- The last compound gear before a micro servo's output. Needed: 200,000 a year.
- Free on a fixed 1.2 mm steel pin; z = 0 is the 1.9 mm land below that it rests on.
- Input: a 7-tooth pinion of module 0.4, shift +0.45, tip radius 1.95 mm, 6.0 mm away, z = −0.25 to 1.85.
- Output: a 23-tooth wheel of module 0.4, shift −0.45, tip radius 4.83 mm, on the same axis as the input pinion, z = 2.05 to 6.05.
- The cover's face round the pin is at z = 6.25. From z = 3.1 upward the room round the pin has only 2.17 mm radius.
- 20° pressure angle, 0.03 mm backlash.
- 41 N·mm at stall, when wheels jam against rocks; 305 rpm unloaded.
- Greased; the case round it is glass-filled nylon.

At stall the pinion pushes with 41 / 1.4 = 29 N. Over a 4 mm face I estimate about 63 MPa at the root, still to be tested. Acetal would be at its yield, so this gear is PA6-GF30. Nylon swells a little in damp, but the case that sets the centres is nylon too and grows with it.

The 6.0 mm centres and module 0.4 give 23 teeth on the wheel and 7 on the pinion. The wheel's face is 1.8 mm, which leaves 0.25 mm below the output wheel. The pinion runs from there to z = 6.05, covers the output wheel fully and keeps 0.2 mm of end play under the cover. At 1.95 mm tip radius it fits the narrow room.

A ring 0.7 mm deep is sunk into the wheel's upper face, which thins the web there to 1.1 mm. Three gate wells, 0.25 mm deep, are sunk into the underside below it and leave 0.85 mm.

CAD program (CadQuery, mm):

```python
"""Third gear."""

import math
import cadquery as cq

UPPER_SEAM = 15.4
LEAD_IN = 0.15
INSIDE_R = 0.3
PLAY = 0.03  # on the diameter of a bearing on a steel shaft
LIP_DRAFT = 5
STAGES = ((0.2, 9, 47, 0.9), (0.3, 9, 31, 1.1), (0.4, 7, 23, 1.8), (0.4, 7, 23, 4))
TIP_RADII = ((1.18, 4.82), (1.8, 4.79), (1.95, 4.83), (1.95, 4.83))  # pinion, wheel
PRESSURE_ANGLE = 20
SHIFTS = (0.45, 0.6, 0.45, 0.45)  # modules, plus on pinions and minus on wheels
TIP_CLEARANCE = 0.25  # modules
BACKLASH = 0.03  # in each mesh
WHEEL_GAP = 0.25
GATE_WELL = (1.3, 0.25)  # across, deep: it sinks a gate's scar under the running face
GATE_R = 2.6  # from the axis
GATES = 3
THRUST_BOSS = (2.6, 0.2)  # across, high
WEB_RECESS = (2.1, 3.2, 0.7)  # third gear: inner radius, outer radius, depth
CENTRES = [module * (pinion + wheel) / 2 for module, pinion, wheel, _ in STAGES]
WHEEL_Z = [UPPER_SEAM + THRUST_BOSS[1] + sum(stage[3] + WHEEL_GAP for stage in STAGES[:k]) for k in range(4)]
GEARS_TOP = WHEEL_Z[3] + STAGES[3][3]
PIN_D = 1.2


def polar(radius, degrees):
    return (radius * math.cos(math.radians(degrees)), radius * math.sin(math.radians(degrees)))


def gear_outline(z, stage, is_pinion):
    """Shifted involute teeth, the first of them on +X. Below the working flank, one full curve runs into the root."""
    module, pinion, wheel, _ = STAGES[stage]
    pinion_tip, wheel_tip = TIP_RADII[stage]
    teeth, shift, tip, mate_tip = (pinion, SHIFTS[stage], pinion_tip, wheel_tip) if is_pinion else (wheel, -SHIFTS[stage], wheel_tip, pinion_tip)
    root = CENTRES[stage] - mate_tip - TIP_CLEARANCE * module
    alpha = math.radians(PRESSURE_ANGLE)
    base = module * teeth / 2 * math.cos(alpha)
    mate_base = CENTRES[stage] * math.cos(alpha) - base
    at_base = (math.pi / 2 + 2 * shift * math.tan(alpha) - BACKLASH / module / 2) / teeth + math.tan(alpha) - alpha

    def roll(radius):
        return math.acos(min(base / radius, 1))

    def half_tooth(radius):
        return math.degrees(at_base - math.tan(roll(radius)) + roll(radius))

    foot = math.hypot(base, max(CENTRES[stage] * math.sin(alpha) - math.sqrt(mate_tip**2 - mate_base**2), 0))
    flank = [foot + (tip - foot) * part for part in (0, 0.05, 0.15, 0.4, 0.7, 1)]
    half_pitch, heading = 180 / teeth, half_tooth(foot) - math.degrees(roll(foot))
    run = (polar(foot, half_tooth(foot) - half_pitch)[0] - root) / polar(1, heading - half_pitch)[0]
    tooth = []
    for side in (-1, 1):
        start = cq.Vector(polar(foot, side * half_tooth(foot)))
        tooth.append(cq.Edge.makeBezier([cq.Vector(polar(root, side * half_pitch)), start - cq.Vector(polar(run, side * heading)), start]))
        tooth.append(cq.Edge.makeSpline([cq.Vector(polar(r, side * half_tooth(r))) for r in flank]))
    tooth.append(cq.Edge.makeThreePointArc(*(cq.Vector(polar(tip, side * half_tooth(tip))) for side in (-1, 0, 1))))
    turns = [cq.Location(cq.Vector(0, 0, 0), cq.Vector(0, 0, 1), 360 * k / teeth) for k in range(teeth)]
    outline = cq.Wire.assembleEdges([edge.moved(turn) for turn in turns for edge in tooth])
    # clean() joins the two root curves between neighbouring teeth into one
    return cq.Workplane("XY", origin=(0, 0, z)).placeSketch(cq.Sketch().face(outline).clean())


stage = 2
shaft = PIN_D

face = STAGES[stage][3]
top = GEARS_TOP - WHEEL_Z[stage]
gear = gear_outline(0, stage, False).extrude(face)
gear = gear.union(gear_outline(face, stage + 1, True).extrude(top - face))

inner, outer, depth = WEB_RECESS
draft = depth * math.tan(math.radians(LIP_DRAFT))
web = (
    cq.Sketch()
    .polygon([
        (inner, face),
        (inner + draft, face - depth),
        (outer - draft, face - depth),
        (outer, face),
        (inner, face),
    ])
    .vertices("<Y")
    .fillet(INSIDE_R)
    .reset()
)
gear = gear.cut(cq.Workplane("XZ").placeSketch(web).revolve(360, (0, 0, 0), (0, 1, 0)))

across, deep = GATE_WELL
well = cq.Solid.makeCone(across / 2, across / 2 - deep / 2, deep)
gear = gear.cut(cq.Workplane("XY").polarArray(GATE_R, 0, 360, GATES).eachpoint(lambda loc: well.moved(loc)))

gear = gear.cut(cq.Workplane("XY").circle((shaft + PLAY) / 2).extrude(top))
gear = gear.edges(cq.selectors.NearestToPointSelector((0, 0, 0))).chamfer(LEAD_IN)

result = gear
```
